Sails for a table-top windmill, 20,000 sets a year: four of them, at right angles, turned by a finger and staying where they are left.

They run on a fixed journal 17 mm across, between discs 24 mm across that stand 2.5 mm apart. The axle rises outward 8 degrees. The centre of the sails' rear face is 61 mm from the tower's axis and 206.6 mm above the table. Below it are two obstacles, both eight-sided with a face square to the axle. The skirt wall is 77 mm out at 48 mm up and leans inward 22 degrees. The gallery's railing is 96 mm out on its inside and ends 66 mm up.

Keep 2 mm clear of both, wobble included. The highest tip stays under 400 mm. The kit is cut from flat sheets of 350 x 250 mm, both faces are printed, and the customer wants large sails.

Staying put at any angle means balance, so all four sails and the bore are one piece, cut in one stroke from 2 mm foam board printed on both faces.

Each sail is 28.5 mm wide and ends 146 mm from the centre. It widens to one side of an 11 mm spar, as on a real mill. The corners sweep a circle of 295 mm. Laid diagonally, the cross is 239 mm wide and fits the sheet.

The highest tip reaches 353 mm. The lowest dips to 60 mm, inside the railing, 9 mm from the skirt and 4 mm from the railing's top edge. With 0.5 mm of end play between 24 mm discs, a tip wobbles 148 x 0.5 / 24 = 3 mm. That still leaves 6 mm at the skirt and, since the wobble is not straight at the railing, about 3 mm there.

The bore is 17.4 mm, for 0.4 mm of play, in a 32 mm boss that covers the guide discs.

The model, in CadQuery:

```python
"""Rotor."""

import cadquery as cq

T = 2
TIP_R = 0.6  # rounds the corners of the outline
BOSS_D = 32
JOURNAL_D = 17
BORE_PLAY = 0.4
SAIL_TIP = 146
SAIL_ROOT = 23.5
SAIL_W = 28.5
SPAR_W = 11

arm = (
    cq.Workplane("XY")
    .polyline(
        [
            (0, SPAR_W / 2),
            (0, -SPAR_W / 2),
            (SAIL_ROOT, -SPAR_W / 2),
            (SAIL_ROOT, SPAR_W / 2 - SAIL_W),
            (SAIL_TIP, SPAR_W / 2 - SAIL_W),
            (SAIL_TIP, SPAR_W / 2),
        ]
    )
    .close()
    .extrude(T)
)

rotor = cq.Workplane("XY").circle(BOSS_D / 2).extrude(T)
for i in range(4):
    rotor = rotor.union(arm.rotate((0, 0, 0), (0, 0, 1), 90 * i))

rotor = (
    rotor.edges("|Z")
    .fillet(TIP_R)
    .faces(">Z")
    .workplane(origin=(0, 0, T))
    .hole(JOURNAL_D + BORE_PLAY)
)

result = rotor
```
